This part joins a prosthetic leg's pyramid to the foot's spring plate. Datum: the pyramid's axis on the plate's flat top; x runs to the heel. The axis leans 16° rearward from the plate's normal.

- Pyramid, fitted from below: shank 20.94 mm, 14.6 mm long up to the seat's flat top, which lies 21.6 mm up the axis. Its flange is 22.94 mm square, corners R8, 3 mm thick.
- Receiver: a rim of 31 to 36 mm slides on a sphere of R30, 7° each way.
- Plate: direct contact behind x = 4; a 1 mm rubber pad, 52 mm wide, from x = 3.5 forward to -35.5.
- From below: M8 at (28, 0), M6 at (14.5, ±12.5) entering 7 mm, 4 mm dowels at (24.5, ±15) entering 5 mm.

At proof load the plate pushes up with 10 kN near the front, bending to about R490, and pulls 8 kN on the screws. Stay within 95 × 58 mm in plan. Sweat reaches it. Yearly need: 1,000.

The front end works as a short beam under 10 kN. I estimate 260 MPa on its underside at proof load, so the material is 7075-T6, milled from a block and anodised against sweat.

The base steps up 1 mm ahead of x = 4 to take the pad. Its last 24 mm curves up at R500, close to the plate's own bend, so the push spreads instead of landing on an edge.

On top, a 42 mm boss carries the R30 dome with a 24 mm flat. That band keeps every rim from 31 to 36 mm on the sphere through 7° of tilt. Ahead of the boss, a recess between two 2.5 mm cheeks takes out weight and leaves a floor 4.5 mm thick over the pad, thinning to 3.9 mm at the tip.

The 21 mm bore ends in a 23 mm square pocket, open below, whose floor takes the flange's pull and whose flats stop twist. The M8 thread runs right through about 8 mm of metal. The M6 and dowel holes end blind, which keeps the dome whole.

The part in CadQuery (millimetres):

```python
"""Adapter. The keel is the foot's spring plate; the keel screw is the M8, the side screws are the M6."""

import math
import cadquery as cq

ADAPTER_ANGLE = 16  # between the adapter's base and its deck: the pyramid stands upright on a shoe heel of 6 mm
SCREW_X = 28
SCREW_D = 8
SIDE_X = 14.5
SIDE_Y = 12.5
SIDE_D = 6
SIDE_PITCH = 1
SIDE_THREAD_L, SIDE_DRILL_L = 10, 11.5  # a side screw enters 7, and stays clear of the tap's lead of 2.5
DOWEL_X = 24.5
DOWEL_Y = 15
DOWEL_D = 4
DOWEL_DEPTH = 5
DOWEL_DRILL_L = 6
DOWEL_CORE = 3.8
LEAD_IN, DRILL_POINT = 0.4, 140
NOSE_X, ADAPTER_REAR, ADAPTER_W, NOSE_CORNER_R = -36, 49.5, 52, 1
DECK_Z, DROP_Z = 14.5, 15.5
DROP_X, DROP_R, DROP_COVE = 25, 10, 1  # the drop-shaped pad round the keel screw
BOSS_D, DOME_R, DOME_FLAT_D = 42, 30, 24  # seat of the adult four-screw receiver: a rim of 31 to 36 across tilts 7 degrees each way
CHEEK_T, CHEEK_H, SHOULDER_X = 2.5, 10, -13
FLOOR_T, RECESS_CORNER_R, RECESS_FILLET = 5.5, 3.5, 3
CLAMP_X = 4  # the base bears on the keel only behind this; ahead of it, it stands on the nose pad
NOSE_L, NOSE_R = 24, 500  # the nose curves up as the keel does under the proof load, so that the keel wraps it
BORE_D, FLANGE_Z = 21, 7  # the pyramid's bore, H7, and the floor of the pocket under it
PAD_T = 1
FLANGE_W = 23
FLANGE_CORNER_R = 8


def sin(degrees):
    return math.sin(math.radians(degrees))


def cos(degrees):
    return math.cos(math.radians(degrees))


def tan(degrees):
    return math.tan(math.radians(degrees))


def upright(part):
    """Turns a part from the pyramid's frame into the keel's."""
    return part.rotate((0, 0, 0), (0, 1, 0), ADAPTER_ANGLE)


DOME_CENTRE_Z = DROP_Z - math.sqrt(DOME_R**2 - (BOSS_D / 2) ** 2)
DOME_TOP_Z = DOME_CENTRE_Z + math.sqrt(DOME_R**2 - (DOME_FLAT_D / 2) ** 2)
CHEEK_FOOT = cq.Vector(
    NOSE_X * cos(ADAPTER_ANGLE) - CHEEK_H * sin(ADAPTER_ANGLE),
    0,
    NOSE_X * sin(ADAPTER_ANGLE) + CHEEK_H * cos(ADAPTER_ANGLE),
)  # the cheeks' front corner in the pyramid's frame
CHEEK_SLOPE = math.degrees(math.atan2(DECK_Z - CHEEK_FOOT.z, SHOULDER_X - CHEEK_FOOT.x))
NOSE_TURN = math.degrees(math.asin(NOSE_L / NOSE_R))
CHEEK_Y = ADAPTER_W / 2 - CHEEK_T
RECESS_CORNER = cq.Vector(-math.sqrt((BOSS_D / 2 + RECESS_CORNER_R) ** 2 - (CHEEK_Y - RECESS_CORNER_R) ** 2), CHEEK_Y - RECESS_CORNER_R, 0)
RECESS_END = RECESS_CORNER.normalized() * (BOSS_D / 2)  # where the recess's corner runs into the boss
DROP_LEAN = math.degrees(math.acos((BOSS_D / 2 - DROP_R) / DROP_X))
WIDE = cq.Vector(cos(DROP_LEAN), sin(DROP_LEAN), 0) * (BOSS_D / 2)
NARROW = cq.Vector(cos(DROP_LEAN), sin(DROP_LEAN), 0) * DROP_R + cq.Vector(DROP_X, 0, 0)
SIDES_AT = [(SIDE_X, y) for y in (-SIDE_Y, SIDE_Y)]
DOWELS_AT = [(DOWEL_X, y) for y in (-DOWEL_Y, DOWEL_Y)]


def adapter_plan():
    centre = ADAPTER_REAR - ADAPTER_W / 2
    return (
        cq.Workplane("XY")
        .moveTo(centre, -ADAPTER_W / 2)
        .threePointArc((ADAPTER_REAR, 0), (centre, ADAPTER_W / 2))
        .lineTo(NOSE_X, ADAPTER_W / 2)
        .lineTo(NOSE_X, -ADAPTER_W / 2)
        .close()
    )


def drop_plan():
    """The low pad that runs from the dome's boss back round the keel screw."""
    return (
        cq.Workplane("XY")
        .moveTo(WIDE.x, WIDE.y)
        .threePointArc((-BOSS_D / 2, 0), (WIDE.x, -WIDE.y))
        .lineTo(NARROW.x, -NARROW.y)
        .threePointArc((DROP_X + DROP_R, 0), (NARROW.x, NARROW.y))
        .close()
    )


def cove_path():
    """The pad's edge behind the recess, from one side round to the other."""
    middle = (math.degrees(math.atan2(RECESS_END.y, RECESS_END.x)) + DROP_LEAN) / 2
    x, y = BOSS_D / 2 * cos(middle), BOSS_D / 2 * sin(middle)
    return (
        cq.Workplane("XY")
        .moveTo(RECESS_END.x, RECESS_END.y)
        .threePointArc((x, y), (WIDE.x, WIDE.y))
        .lineTo(NARROW.x, NARROW.y)
        .threePointArc((DROP_X + DROP_R, 0), (NARROW.x, -NARROW.y))
        .lineTo(WIDE.x, -WIDE.y)
        .threePointArc((x, -y), (RECESS_END.x, -RECESS_END.y))
        .wire()
    )


def recess_plan():
    """The room between the cheeks, ahead of the boss and open to the front."""
    return (
        cq.Workplane("XY")
        .moveTo(2 * NOSE_X, CHEEK_Y)
        .lineTo(RECESS_CORNER.x, CHEEK_Y)
        .tangentArcPoint((RECESS_END.x, RECESS_END.y), relative=False)
        .threePointArc((-BOSS_D / 2, 0), (RECESS_END.x, -RECESS_END.y))
        .tangentArcPoint((RECESS_CORNER.x, -CHEEK_Y), relative=False)
        .lineTo(2 * NOSE_X, -CHEEK_Y)
        .close()
    )


def flange_pocket():
    """The pocket for the pyramid's flange."""
    return (
        cq.Workplane("XY", origin=(0, 0, FLANGE_Z))
        .rect(FLANGE_W, FLANGE_W)
        .extrude(-2 * FLANGE_Z)
        .edges("|Z")
        .fillet(FLANGE_CORNER_R)
    )


def pocket_mouth():
    """Where that pocket opens in the adapter's base."""
    more = PAD_T + LEAD_IN
    depth = PAD_T + 3 * LEAD_IN
    return (
        cq.Workplane("XY", origin=(0, 0, -PAD_T))
        .rect(FLANGE_W / cos(ADAPTER_ANGLE) + 2 * more, FLANGE_W + 2 * more)
        .extrude(PAD_T + depth)
        .edges("|Z")
        .fillet(FLANGE_CORNER_R + more)
        .faces(">Z")
        .edges()
        .chamfer(depth)
    )


def blind_hole(d, length, core, drill_l):
    """A tapped or reamed hole from z = 0 upward, with its lead-in and the drill's point."""
    return (
        cq.Workplane("XZ")
        .polyline([(0, 0), (d / 2 + LEAD_IN, 0), (d / 2, LEAD_IN), (d / 2, length), (core / 2, length), (core / 2, drill_l),
                   (0, drill_l + core / 2 / tan(DRILL_POINT / 2))])
        .close()
        .revolve(360, (0, 0, 0), (0, 1, 0))
    )


above_deck = upright(cq.Workplane("XY", origin=(0, 0, DECK_Z)).rect(4 * ADAPTER_W, 4 * ADAPTER_W).extrude(2 * ADAPTER_W))
below_floor = cq.Workplane("XY", origin=(0, 0, FLOOR_T)).rect(4 * ADAPTER_W, 4 * ADAPTER_W).extrude(-2 * ADAPTER_W)

recess = (
    upright(recess_plan().extrude(ADAPTER_W, both=True))
    .cut(below_floor)
    .faces("<Z")
    .edges()
    .fillet(RECESS_FILLET)
)

cove_plane = cq.Plane(
    origin=(RECESS_END.x, RECESS_END.y, 0),
    xDir=(RECESS_END.x, RECESS_END.y, 0),
    normal=(RECESS_END.y, -RECESS_END.x, 0),
)
cove = (
    cq.Workplane(cove_plane)
    .lineTo(DROP_COVE, 0)
    .threePointArc((DROP_COVE * (1 - cos(45)), DROP_COVE * (1 - sin(45))), (0, DROP_COVE))
    .close()
    .sweep(cove_path(), transition="transformed")
)
drop = drop_plan().extrude(DROP_Z - DECK_Z).union(cove)

adapter = (
    adapter_plan()
    .extrude(2 * DECK_Z)
    .edges("|Z")
    .edges("<X")
    .fillet(NOSE_CORNER_R)
    .cut(above_deck)
    .union(upright(drop.translate((0, 0, DECK_Z))))
    .cut(recess)
)

# The cheeks' slopes
slope = (
    cq.Workplane("XZ", origin=(0, ADAPTER_W, 0))
    .polyline([(SHOULDER_X, DECK_Z), (SHOULDER_X, DOME_TOP_Z), (2 * NOSE_X, DOME_TOP_Z),
               (2 * NOSE_X, DECK_Z - (SHOULDER_X - 2 * NOSE_X) * tan(CHEEK_SLOPE))])
    .close()
    .extrude(ADAPTER_W - RECESS_CORNER.y)
)
adapter = adapter.cut(upright(slope)).cut(upright(slope.mirror("XZ")))

# Boss and dome
dome_mid = (BOSS_D + DOME_FLAT_D) / 4
dome = (
    cq.Workplane("XZ")
    .moveTo(DOME_FLAT_D / 2, DOME_TOP_Z)
    .lineTo(0, DOME_TOP_Z)
    .lineTo(0, DROP_Z)
    .lineTo(BOSS_D / 2, DROP_Z)
    .threePointArc(
        (dome_mid, DOME_CENTRE_Z + math.sqrt(DOME_R**2 - dome_mid**2)),
        (DOME_FLAT_D / 2, DOME_TOP_Z),
    )
    .close()
    .revolve(360, (0, 0, 0), (0, 1, 0))
)
adapter = adapter.union(upright(dome))

# The step for the nose pad, and the nose's curve
nose_end_x = NOSE_X + NOSE_L - NOSE_R * sin(2 * NOSE_TURN)
step = (
    cq.Workplane("XZ")
    .moveTo(CLAMP_X, -PAD_T)
    .lineTo(CLAMP_X, PAD_T)
    .lineTo(NOSE_X + NOSE_L, PAD_T)
    .threePointArc(
        (NOSE_X, PAD_T + NOSE_R * (1 - cos(NOSE_TURN))),
        (nose_end_x, PAD_T + NOSE_R * (1 - cos(2 * NOSE_TURN))),
    )
    .lineTo(nose_end_x, -PAD_T)
    .close()
    .extrude(ADAPTER_W, both=True)
)
adapter = adapter.cut(step)

# The pyramid's bore, and the pocket for its flange
bore_plane = cq.Plane(
    origin=(FLANGE_Z * sin(ADAPTER_ANGLE), 0, FLANGE_Z * cos(ADAPTER_ANGLE)),
    xDir=(cos(ADAPTER_ANGLE), 0, -sin(ADAPTER_ANGLE)),
    normal=(-sin(ADAPTER_ANGLE), 0, -cos(ADAPTER_ANGLE)),
)
adapter = (
    adapter.cut(upright(flange_pocket()))
    .cut(pocket_mouth())
    .copyWorkplane(cq.Workplane(bore_plane))
    .pushPoints([(0, 0)])
    .cskHole(BORE_D, BORE_D + 2 * LEAD_IN, 90)
)

# The keel screw's thread runs right through; side screws and dowels end blind
screw_plane = cq.Plane(origin=(SCREW_X, 0, 0), xDir=(1, 0, 0), normal=(0, 0, -1))
adapter = (
    adapter.copyWorkplane(cq.Workplane(screw_plane))
    .pushPoints([(0, 0)])
    .cskHole(SCREW_D, SCREW_D + 2 * LEAD_IN, 90)
)
for x, y in SIDES_AT:
    adapter = adapter.cut(blind_hole(SIDE_D, SIDE_THREAD_L, SIDE_D - SIDE_PITCH, SIDE_DRILL_L).translate((x, y, 0)))
for x, y in DOWELS_AT:
    adapter = adapter.cut(blind_hole(DOWEL_D, DOWEL_DEPTH + LEAD_IN, DOWEL_CORE, DOWEL_DRILL_L).translate((x, y, 0)))

result = adapter
```
